- Carries the weld current from a transformer to the aluminium front head of a welding gun's cylinder.
- Datum: the flat front face that both share; heights run down from the cylinder's axis.
- Head: flat out to 46 mm from the axis, with a 52 mm boss in its middle that stands forward. M6 threads 40 mm down, 10 mm to each side. Tinned.
- Transformer: its face begins 63.5 mm down. M6 threads 82 mm down, 10 mm to each side.
- A plastic cover lies 11 mm in front of the datum.
- 14,500 A for 0.2 s, once in 30 s.
- The gun hangs on a robot, so mass matters. 60 a year.

Both contact faces lie in one plane, so a flat plate does it, with no bend to spring the joint open. I cut it from 5 mm copper, 40 mm wide and 61 mm high.

The section is 200 mm², which means 72 A/mm² in the pulse. Copper warms by about 5 K in 0.2 s at that, and has 30 s to lose it. Averaged over the cycle it is 1,180 A rms, or 6 A/mm².

The upper edge is 31 mm below the axis, 5 mm clear of the boss, and leaves about 470 mm² of contact on the head. That is the smaller of the two contacts, so its screws must be kept tight. Four 6.6 mm holes take M6 button screws, whose low heads stay behind the cover.

The plate stays bare copper. The head's face is tinned, because copper on bare aluminium corrodes and the joint would heat up.

CAD program (CadQuery, mm):

```python
"""Current link. The datum face is y = 118 and the cylinder's axis lies at z = -178; y points forward, z up."""

import cadquery as cq

CLEAR = {2.5: 2.9, 3: 3.4, 4: 4.5, 5: 5.5, 6: 6.6, 8: 9, 10: 11, 12: 13.5}
GUN_AXIS = -178
FRONT_FACE = 118
LINK_SCREWS = [(x, z) for x in (-10, 10) for z in (GUN_AXIS - 40, GUN_AXIS - 82)]

heights = [z for _, z in LINK_SCREWS]
bottom, top = min(heights) - 10, max(heights) + 9

result = (
    cq.Workplane("XZ", origin=(0, FRONT_FACE, 0))
    .moveTo(0, (bottom + top) / 2)
    .rect(40, top - bottom)
    .extrude(-5)
    .edges("|Y")
    .fillet(3)
    .pushPoints(LINK_SCREWS)
    .circle(CLEAR[6] / 2)
    .cutBlind(-5)
)
```
